Our high-back office chair needs a soft filling for a head pillow, used for hours at a time by a resting head of about 50 N. The pillow lies on the front of the chair's back, near the top, inside its own cloth cover.

Heights here are measured up the back from its lower edge. The face behind the pillow is nearly flat from 450 to 640 mm, and the back ends at 672 mm. It is about 454 mm wide at 450 mm and 414 mm wide at 640 mm. The pillow should span about the full width, so that a head turned to one side is still supported, and mustn't stand above the back's top edge. Its cover is a single stretched cloth with a sharp seam line all round. Make 20,000 a year.

Moulded foam gives a crowned shape without cutting or gluing layers. The pillow is about 458 mm wide and 212 mm high, close to the back's own width, and its upper corners draw in as the back does. Centred 558 mm up, it ends at 664 mm, below the back's top edge.

The underside has a flat of about 360 × 116 mm to lie on the back's flat face. From there it curves up to a thin edge, 27 mm high in the middle and 29 mm at the sides. That edge gives the cover its sharp seam line, and it is also the widest outline, so the mould can part there without undercuts.

Above the edge the foam swells to 58 mm, with a broad, nearly flat crown for the head.

The part in FreeCAD (millimetres):

```python
"""Head pillow foam. The origin is on its flat underside, 562 mm up the back and midway across; y runs up the back, z towards the head."""

import FreeCAD as App
import Part
from FreeCAD import Vector

HEAD_PILLOW = dict(plan=[(140, -110, 150), (230, -88, 10), (212, 95, 32), (130, 102, 300)], seam=27, ears=2, top=58)
PILLOW_ROUND = 48


def rounded(corners):
    """An outline from corners (x, y, radius), starting in the middle of its lower edge."""
    points = [Vector(x, y, 0) for x, y, _ in corners]
    first = last = Vector(0, corners[0][1], 0)
    edges = []
    for i, (p, (_, _, radius)) in enumerate(zip(points, corners)):
        back = (points[i - 1] - p).normalize()
        ahead = (points[(i + 1) % len(points)] - p).normalize()
        reach = radius * (back + ahead).Length / (back - ahead).Length
        start, end = p + back * reach, p + ahead * reach
        middle = p + (back + ahead).normalize() * (radius * (2 / (back - ahead).Length - 1))
        edges += [Part.LineSegment(last, start).toShape(), Part.Arc(start, middle, end).toShape()]
        last = end
    edges.append(Part.LineSegment(last, first).toShape())
    return Part.Wire(edges)


def both_sides(half):
    return half + [(-x, *rest) for x, *rest in half[::-1]]


def closed_spline(ring, steps):
    curve = Part.BSplineCurve()
    curve.interpolate(Points=ring, PeriodicFlag=True, Parameters=steps)
    return Part.Wire([curve.toShape()])


def padding(below, above):
    """A cushion lofted through two runs of rings of points, which meet in a seam."""
    rings = below + above[1:]
    steps = [0.0]
    for a, b in zip(rings[1], rings[1][1:] + rings[1][:1]):
        steps.append(steps[-1] + (b - a).Length)
    wires = [closed_spline(ring, steps) for ring in rings]
    seam = len(below) - 1
    faces = [Part.Face(wires[0])]
    for run in (wires[:seam + 1], wires[seam:]):
        faces += Part.makeLoft(run, False, False, False, 8).Faces
    faces.append(Part.Face(wires[-1]))
    skin = Part.Compound(faces)
    skin.sewShape()
    return Part.makeSolid(skin.Shells[0])


def round_about(wire, count):
    """Evenly spaced points anticlockwise round an outline, from the middle of its lower edge."""
    return wire.discretize(Number=count + 1)[:count]


def drawn_in(points, by):
    """The outline made smaller by that much on each side."""
    x, front, rear = max(p.x for p in points), min(p.y for p in points), max(p.y for p in points)
    return [Vector(p.x * (1 - by / x), p.y - by * (2 * p.y - front - rear) / (rear - front), 0) for p in points]


def ring_at(points, by, height):
    return [Vector(p.x, p.y, height(p)) for p in drawn_in(points, by)]


def pillow_form(plan, seam, ears, top):
    """A knife-edged pillow on a flat underside; its seam rises by ears towards the sides."""
    points, edge = round_about(rounded(both_sides(plan)), 84), lambda p: seam + ears * (p.x / plan[1][0]) ** 2
    below = [ring_at(points, PILLOW_ROUND * by, lambda p: edge(p) * part) for by, part in ((1, 0), (0.66, 0.07), (0.36, 0.28), (0.14, 0.61), (0, 1))]
    above = [ring_at(points, PILLOW_ROUND * by, lambda p: edge(p) + (top - edge(p)) * part) for by, part in ((0, 0), (0.16, 0.31), (0.44, 0.6), (0.82, 0.82), (1.3, 0.95), (1.85, 1))]
    return padding(below, above)


result = pillow_form(**HEAD_PILLOW)
Part.show(result)
```
